The camera of a pipe crawler is raised by hand on two parallel links, and this is the lower one, which also locks the height; 300 are made a year. Its rear pivot is a 4 mm pin in a slot 7.4 mm wide whose floor lies 7 mm below the pin, and its front pivot, 104 mm ahead, is an M4 clamp screw through a bracket 24 mm wide with a 0.8 mm friction washer on each side. It swings from 3.5 degrees, where it rests on a 67 mm disc centred 51 mm ahead of and 34 mm below the rear pin, up to a stop at 33 degrees; when it is down, a 6.5 mm screw head stands 14.7 mm behind and 5.9 mm above the front pivot, measured along and square to the link, and 12.3 to 14.3 mm to the right, and the clamp slips at about 4 N m.

One end must fit a narrow slot and the other must straddle a wide bracket, so the link is a 7 × 7 mm bar that opens into a yoke. The yoke is 25.6 mm wide inside, for the bracket and both washers, with cheeks 3 mm thick that the clamp screw can draw together.

The bar's round rear end is centred 6.4 mm behind the rear pivot. At 33 degrees this heel meets the slot's floor and ends the lift without a separate stop. The straight underside rests on the disc when the link is down. A shallow round recess in the right cheek clears the screw head.

The worst bending is at this recess, when the clamp slips: about 1,720 N mm in that cheek over 16 mm³ is 107 MPa, a fifth of what 7075-T6 bears. I mill the yoke flat, then stand the link on edge for its eyes.

The model, in build123d:

```python
"""Lower link."""

import math
from build123d import *

X, Y, Z = Vector(1, 0, 0), Vector(0, 1, 0), Vector(0, 0, 1)
BASE = (Align.CENTER, Align.CENTER, Align.MIN)
DECK = 21
COVER_T = 4
LINK, LIFT_ANGLE, LIFT_DROP = 104, 33, 29.5
LOWER_PIVOT, PIVOT_STEP = Vector(-51, 0, 34), Vector(-15, 0, 5)
PIN_D = 4
PIN_HEAD = 6.5
EYE_R = 4
LINK_HALF = 3.5
BRACKET_HALF = 12
FRICTION_T, CHEEK_T, YOKE = 0.8, 3, (21, 27)
SLOT_FLOOR = DECK + COVER_T + 2
HEEL = (LOWER_PIVOT.Z - SLOT_FLOOR - LINK_HALF) / math.sin(math.radians(LIFT_ANGLE))  # meets the slot's floor at the top of the lift
HEAD_ROOM = X * LINK + PIVOT_STEP.rotate(Axis.Y, LIFT_ANGLE - LIFT_DROP)  # where the upper pin's head sinks into the lower link when folded


def place(at, way=Z, x=None):
    """The frame at a point whose z points along way."""
    way = Vector(way)
    return Location(Plane(Vector(at), x if x is not None else (Y if abs(way.normalized().X) > 0.9 else X), way))


def outline(points, plane=Plane.XZ):
    """A closed sketch; a third number rounds that corner."""
    with BuildSketch(plane) as sketch:
        with BuildLine():
            Polyline(*[p[:2] for p in points], close=True)
        make_face()
        for p in points:
            if len(p) > 2:
                fillet(sketch.vertices().sort_by_distance((p[0], p[1], 0))[0], p[2])
    return sketch.sketch


def bore(at, way, d, deep, lead_in=0.0):
    """A flat-bottomed or through hole."""
    with Locations(place(at, way)):
        Cylinder(d / 2, deep, align=BASE, mode=Mode.SUBTRACT)
        if lead_in:
            Cone(d / 2 + lead_in, d / 2, lead_in, align=BASE, mode=Mode.SUBTRACT)


def side_plane(y):
    """Sketches in x and z at y; they extrude toward -y."""
    return Plane.XZ.offset(-y)


inner = BRACKET_HALF + FRICTION_T
outer, back, front = inner + CHEEK_T, LINK - YOKE[1], LINK - YOKE[0]
half = [(-HEEL - EYE_R, LINK_HALF), (back, LINK_HALF, 3.2), (back, outer, 3), (LINK + EYE_R, outer), (LINK + EYE_R, inner), (front, inner, 3.2)]
with BuildPart() as link:
    with BuildSketch(side_plane(outer)):
        with Locations(((LINK - HEEL) / 2, 0)):
            SlotCenterToCenter(LINK + HEEL, 2 * LINK_HALF)
    extrude(amount=2 * outer)
    extrude(outline(half + [(p[0], -p[1], *p[2:]) for p in half[::-1]], Plane.XY), amount=LINK_HALF, both=True, mode=Mode.INTERSECT)
    for x in (0, LINK):
        bore((x, outer, 0), -Y, PIN_D + (0.1 if x else 0), 2 * outer)
    bore(HEAD_ROOM - Y * outer, Y, PIN_HEAD + 1, outer)

result = link.part
```
